Needed: one half of a hollow ball that turns round the fixed core of a cat toy. Datum: the ball's centre; distances run along the axle toward this half.

1. The other half's lip enters it by 3.4 mm. The lip is 45 mm across, with a 3.2 mm notch at 270 degrees. Four barbs, at 45, 135, 225 and 315 degrees, are 13 degrees wide and 0.45 mm high, with holding faces at 1.6 mm.
2. It runs dry on the core's acetal journal, 17 mm across, from 16.6 to 19.3 mm. The core is a ball of 20.4 mm radius, cut flat at 16.6.
3. A silicone tread stretches over it: 46.7 mm inside, with a 31.1 mm side opening that ends at 19 mm.
4. A ring that doesn't turn with it starts at 20.3 mm. The ring's collar, 16.7 mm across, reaches into the bore as far as 19.6 mm.
5. Lights in the core, 10 to 15 mm off the axle, must glow through its side.
6. It survives a 0.8 m fall of the 75 g toy, and opens with a small blade.
7. 300,000 a year.

Light, a fall and a snap joint all fall to one piece, so it is injection moulded in smoke-tinted polycarbonate. The ball's wall is 1.5 mm and the side 1.2 mm, ending at 19.9 mm, 0.4 short of the fixed ring.

The outside is 47.2 mm across, 0.5 more than the tread, which grips it. The bore is 17.25 mm, for 0.25 mm of play on the journal, and bears over about 2 mm. It clears the fixed ring's collar by 0.27 mm on each side.

Four windows, 17 degrees wide, take the barbs. Their ledges lie at 1.5 mm and catch the barbs by 0.4 mm. Each window is open toward the hub, so the mould's cavity reaches down and forms the ledge without a slide. Where cavity and core shut on each other, the faces lean by 4 degrees. The tread covers the windows.

A 3 mm key enters the notch and carries the torque between the halves. Opposite it, a slot 4 mm wide takes a blade to pry the halves apart. The slot is 45 degrees from the nearest barbs and can't free them: with the tread off, each barb must be pressed in by 0.4 mm through its window. It springs back behind its ledge unless the halves are strained apart meanwhile, so one small blade stays wedged in the slot while a second presses the barbs in, one after another.

The model, in build123d:

```python
"""Control shell."""

import math
from build123d import *

SHUT_OFF = 4  # draft where a mould's core shuts on its cavity
LEAD = 0.3  # lead-in chamfers
RUN = 0.3  # gap to the flat end of the toy's core
FIT = 0.2  # room past the end of the lip
SLIP = 0.1  # play of the lip across its seat, and of the barbs on their ledges
BALL_R = 25
TREAD_HALF = 19
RING_R = 15.8
RING_FLAT_R = 13.6
SIDE_OUT = 19.9
WALL = 1.2
SHELL_R = 23.6
SHELL_WALL = 1.5
SIDE_IN = SIDE_OUT - WALL
LIP_IN_R, LIP_R, LIP_H = 21.3, 22.5, 3.4  # snap lip between the shells
BARB_AT = 1.6
BARB_ANGLES = (45, 135, 225, 315)
BARB_WINDOW = 17  # degrees; the tread covers the windows
KEY_W = 3
PRY_SLOT = (4, 3, 0.6)  # a blade strains the shells apart here, while the barbs are pressed in through their windows
BEARING_D, BEARING_PLAY = 17, 0.25  # polycarbonate on acetal, dry, 2 wide
CORE_END = 16.6
UP = (Align.CENTER, Align.CENTER, Align.MIN)


def leg(hypotenuse, other):
    return math.sqrt(hypotenuse**2 - other**2)


BEARING_FOOT = CORE_END + RUN


def sector(profile, angle, span):
    """A profile of (r, z) points, turned through span degrees about the bearing angle."""
    with BuildPart() as p:
        with BuildSketch(Plane.XZ.rotated((0, 0, angle - span / 2))):
            Polygon(*profile, align=None)
        revolve(axis=Axis.Z, revolution_arc=span)
    return p.part


def shell_bowl(middle):
    """What both shells share: the bowl and the dark side ring. middle: the profile inside the ring, from the outer face round to the inner."""
    inner_r, step_r = SHELL_R - SHELL_WALL, RING_R - SHELL_WALL
    with BuildPart() as p:
        with BuildSketch(Plane.XZ):
            with BuildLine():
                RadiusArc((SHELL_R, 0), (RING_R, leg(SHELL_R, RING_R)), -SHELL_R)
                Line((RING_R, leg(SHELL_R, RING_R)), (RING_R, TREAD_HALF))
                RadiusArc((RING_R, TREAD_HALF), (RING_FLAT_R, SIDE_OUT), -4)
                Polyline((RING_FLAT_R, SIDE_OUT), *middle, (step_r - 1.2, SIDE_IN), (step_r - 0.1, SIDE_IN - 0.8), (step_r, leg(inner_r, step_r)))
                RadiusArc((step_r, leg(inner_r, step_r)), (LIP_IN_R - 0.1, leg(inner_r, LIP_IN_R - 0.1)), inner_r)
                Polyline((LIP_IN_R - 0.1, leg(inner_r, LIP_IN_R - 0.1)), (LIP_IN_R, 0), (SHELL_R, 0))
            make_face()
        revolve(axis=Axis.Z)
    return p.part


def barb_windows():
    """Open toward the hub, so that the mould's cavity forms the square ledges that the barbs catch on. They lean where it shuts on the core."""
    ledge, head, top = BARB_AT - SLIP, LIP_H + 2 * FIT, 3 * LIP_H
    back = LIP_R - (head - ledge) * math.tan(math.radians(SHUT_OFF))
    profile = [(LIP_R, ledge), (BALL_R, ledge), (BALL_R, top), (back - SLIP, top), (back, head)]
    return [sector(profile, angle, BARB_WINDOW) for angle in BARB_ANGLES]


seat_r, r = LIP_R + SLIP / 2, (BEARING_D + BEARING_PLAY) / 2
with BuildPart() as lip_room:
    with BuildSketch(Plane.XZ):
        Polygon((0, 0), (seat_r + LEAD, 0), (seat_r, LEAD), (seat_r, BARB_AT), (seat_r - 0.04, LIP_H + FIT), (0, LIP_H + FIT), align=None)
    revolve(axis=Axis.Z)
    with Locations((0, -LIP_R, 0)):  # the key stays
        Box(KEY_W, 4, 2 * LIP_H, align=UP, mode=Mode.SUBTRACT)
with BuildPart() as p:
    add(shell_bowl([(r, SIDE_OUT), (r, BEARING_FOOT + LEAD), (r + LEAD, BEARING_FOOT), (r + WALL, BEARING_FOOT),
                    (r + WALL + 0.1, SIDE_IN - 0.4), (r + WALL + 0.5, SIDE_IN)]))
    add(lip_room.part, mode=Mode.SUBTRACT)
    add(barb_windows(), mode=Mode.SUBTRACT)
    with Locations((0, SHELL_R, 0)):
        Box(*PRY_SLOT, align=UP, mode=Mode.SUBTRACT)

result = p.part
```
